Two of these parts, face to face, bridge a pair of fixed contacts in a 100 A switch and must also carry 5 kA for one second. All sizes are from the rotor axis and the pair's middle plane. The fixed contacts are 2.5 mm thick and begin at 21.6 mm radius, with facing edges 38 degrees apart. The rotor turns 40 degrees from the centred ON position, and one end must then stand 24 degrees clear of its contact; on closing it must ride back onto it. The rotor's hub reaches 13.5 mm radius. Its 2.6 mm studs stand at 18.6 mm radius, 18 degrees either side of centre, and a boss 1.55 mm from the middle plane carries the part when open. A 2.5 mm pin at 19.8 mm radius draws the pair together with 45 N. Beyond 28 mm radius there are arc plates. Yearly need: 360,000.

The pin supplies the contact force, so the blade can be soft, well-conducting copper. It is stamped from 2 mm sheet, its ends are ground, and it is silver-plated.

At OFF the edge of the parted contact is 19 + 40 = 59 degrees from the blade's centre. Taking off the 24 degree gap leaves 35 degrees for each half of the blade, which overlaps each contact by 16 degrees at ON. The blade runs from 15.1 to 27 mm radius. At the stud holes two blades have 2 x 2 x 9.1 = 36.4 mm², or 2.7 A/mm².

Only an embossed land at each end touches, so the 45 N divides into 22.5 N at two known places. The lands are 0.6 mm high, which lifts the blade 0.3 mm off the rotor's boss, and the spring can follow as they wear. A 30 degree bevel, 0.85 mm deep, catches the fixed contact on closing, and a 15 degree ramp leads it onto the land.

The blade is symmetrical, so one stamping serves both sides of the pair.

The part in OpenSCAD (millimetres):

```openscad
// Contact blade. Z is the rotor axis; Z = 0 is the blade's inner face, 1.85 mm from the pair's middle plane at ON, and the lands point down toward that plane.

$fn = 96;

PLAY = 0.2;
STUD_R = 18.6;
STUD_ANGLE = 18;
STUD_D = 2.6;
STUD_HOLE = STUD_D + PLAY;
BLADE_T = 2;
BLADE_R = [15.1, 27];
BLADE_ANGLE = 35;
LAND_R = 23;
LAND_INSET = 3.5;
LAND_L = 3.2;
LAND_W = 2.8;
LAND_H = 0.6;
LEAD_INS = [[0.35, 15], [0.85, 30]];
COIL_R = 19.8;
STEM_D = 2.5;
STEM_HOLE = STEM_D + PLAY;

eps = 0.01;

function polar(r, angle) = [r * cos(angle), r * sin(angle)];

module sector(r0, r1, start, end, steps = 35) {
    step = (end - start) / steps;
    polygon(concat(
        [for (i = [0 : steps]) polar(r1, start + i * step)],
        [for (i = [0 : steps]) polar(r0, end - i * step)]
    ));
}

module blank() {
    difference() {
        offset(r = 1) offset(delta = -1)
            sector(BLADE_R[0], BLADE_R[1], -BLADE_ANGLE, BLADE_ANGLE);
        for (angle = [STUD_ANGLE, -STUD_ANGLE])
            translate(polar(STUD_R, angle)) circle(d = STUD_HOLE);
        translate([COIL_R, 0]) circle(d = STEM_HOLE);
    }
}

// Widens upwards at 45 degrees, with a thin straight rim on top
module land(r = 1) {
    hull()
        for (x = [-1, 1], y = [-1, 1])
            translate([x * (LAND_L / 2 - r), y * (LAND_W / 2 - r), 0]) {
                cylinder(h = LAND_H, r1 = r, r2 = r + LAND_H);
                translate([0, 0, LAND_H]) cylinder(h = eps, r = r + LAND_H);
            }
}

module at_land(way, z) {
    rotate(way * BLADE_ANGLE)
        translate([LAND_R, -way * LAND_INSET, z])
            children();
}

module lead_in(way, depth, angle) {
    rotate(way * BLADE_ANGLE)
        rotate([90, 0, 90])
            linear_extrude(BLADE_R[1] + 1)
                polygon([
                    [way * eps, -1],
                    [way * eps, depth],
                    [0, depth],
                    [-way * (depth + 1) / tan(angle), -1]
                ]);
}

difference() {
    union() {
        linear_extrude(BLADE_T) blank();
        // Only an embossed land at each end touches the fixed contacts
        for (way = [1, -1])
            at_land(way, -LAND_H) land();
    }
    for (way = [1, -1]) {
        at_land(way, BLADE_T - LAND_H) land();
        for (l = LEAD_INS)
            lead_in(way, l[0], l[1]);
    }
}
```
